Design the small gear on the 1.0 mm shaft of a brushed motor, which drives a drone's rotor 5.6 times slower at 26,000 to 34,000 rpm and up to 1.7 mN m. It meshes at 13.2 mm between centres with an acetal gear of 56 teeth, module 0.4, 20 degrees, profile shift −0.3, which already has the backlash and is raised into mesh from below during assembly. Measured down from the motor's face, the motor's 3 mm nose ends at 0.5 mm, the shaft ends at 5 mm, the gear's teeth lie from 3.6 to 5.5 mm and a cover's floor is at 7.1 mm; the piece must pass a 5.8 mm hole with the motor, work warm and damp, and be made 240,000 times a year.

A ratio of 5.6 against 56 teeth means ten teeth. So few would be deeply undercut, so they get a profile shift of +0.3, which the gear's −0.3 balances at 13.2 mm. The tip circle is then 5.04 mm and passes the 5.8 mm hole.

Nylon runs well against acetal, and moulding gives teeth and bore in one mould half, so they stay concentric. The bore is 0.94 mm for a press fit. Warm and damp, it is estimated to slip at 3 mN m, above the 1.7 mN m peak.

The bore is blind: the shaft bottoms on a 0.9 mm floor, which sets the height without a gauge and gives the pin gate a place on the axis. The piece is 5 mm long, for a long grip on the shaft. The teeth are chamfered at the lower end, where the gear arrives.

The model, in FreeCAD:

```python
"""Pinion, as it sits on the motor: the motor's face is at z = -0.4 and its shaft points down."""

import math

import FreeCAD as App
import Part
from FreeCAD import Vector

MODULE = 0.4
PINION_TEETH = 10
SHIFT = 0.3
CORELESS_MOTOR_SHAFT = 1.0
CORELESS_MOTOR_E = 5
MOTOR_FACE = -0.4
PINION_FLOOR = 0.9
TOOTH_LEAD = 0.4
PINION_SEAT = MOTOR_FACE - CORELESS_MOTOR_E  # the shaft's end bottoms in the blind bore
PINION_TOP, PINION_BOTTOM = -1.3, PINION_SEAT - PINION_FLOOR
PINION_BORE = CORELESS_MOTOR_SHAFT - 0.06  # warm, damp and moulded 0.03 large it slips at 3 mN m, against a peak of 1.7


def lean(height, angle):
    return abs(height) * math.tan(math.radians(angle))


def polar(radius, angle, z=0):
    return Vector(radius * math.cos(math.radians(angle)), radius * math.sin(math.radians(angle)), z)


def post(d, tip, root, draft):
    """An upright post or core pin, d across at its tip and wider toward its root."""
    base, direction = Vector(0, 0, tip), Vector(0, 0, root - tip)
    if not draft:
        return Part.makeCylinder(d / 2, abs(root - tip), base, direction)
    return Part.makeCone(d / 2, d / 2 + lean(root - tip, draft), abs(root - tip), base, direction)


def toothed(teeth, shift, z):
    """An involute wheel's outline at 20 degrees, with a tooth on x."""
    pitch, pressure = MODULE * teeth / 2, math.radians(20)
    base, root, tip = pitch * math.cos(pressure), pitch + MODULE * (shift - 1.25), pitch + MODULE * (shift + 1)
    involute = lambda a: math.tan(a) - a
    thick = MODULE * (math.pi / 2 + 2 * shift * math.tan(pressure))
    half = lambda r: math.degrees(thick / (2 * pitch) + involute(pressure) - involute(math.acos(min(base / r, 1))))
    start, edges = max(base, root), []
    flank = [start, (start + tip) / 2, tip]
    for k in range(teeth):
        a, b = 360 * k / teeth, 360 * (k + 1) / teeth
        rise = [polar(r, a - half(r), z) for r in flank]
        fall = [polar(r, a + half(r), z) for r in reversed(flank)]
        foot = polar(root, a + half(start), z)
        if start > root:
            edges.append(Part.makeLine(polar(root, a - half(start), z), rise[0]))
        edges.append(Part.Arc(*rise).toShape())
        edges.append(Part.makeLine(rise[-1], fall[0]))
        edges.append(Part.Arc(*fall).toShape())
        if start > root:
            edges.append(Part.makeLine(fall[-1], foot))
        edges.append(Part.makeLine(foot, polar(root, b - half(start), z)))
    return Part.Face(Part.Wire(edges))


def tooth_lead(teeth, shift, end, far):
    """The blank of a wheel whose teeth are chamfered at one end, where they slide into mesh."""
    tip = MODULE * (teeth / 2 + shift + 1)
    radius, height = tip - 1.5 * TOOTH_LEAD, abs(far - end)
    return Part.makeCone(radius, radius + 1.5 * height, height, Vector(0, 0, end), Vector(0, 0, far - end))


pinion = toothed(PINION_TEETH, SHIFT, PINION_BOTTOM).extrude(Vector(0, 0, PINION_TOP - PINION_BOTTOM))
pinion = pinion.common(tooth_lead(PINION_TEETH, SHIFT, PINION_BOTTOM, PINION_TOP))
pinion = pinion.cut(post(PINION_BORE, PINION_SEAT, PINION_TOP, 0))
pinion = pinion.cut(post(PINION_BORE, PINION_TOP - 0.3, PINION_TOP, 30))

result = pinion.removeSplitter()
Part.show(result)
```
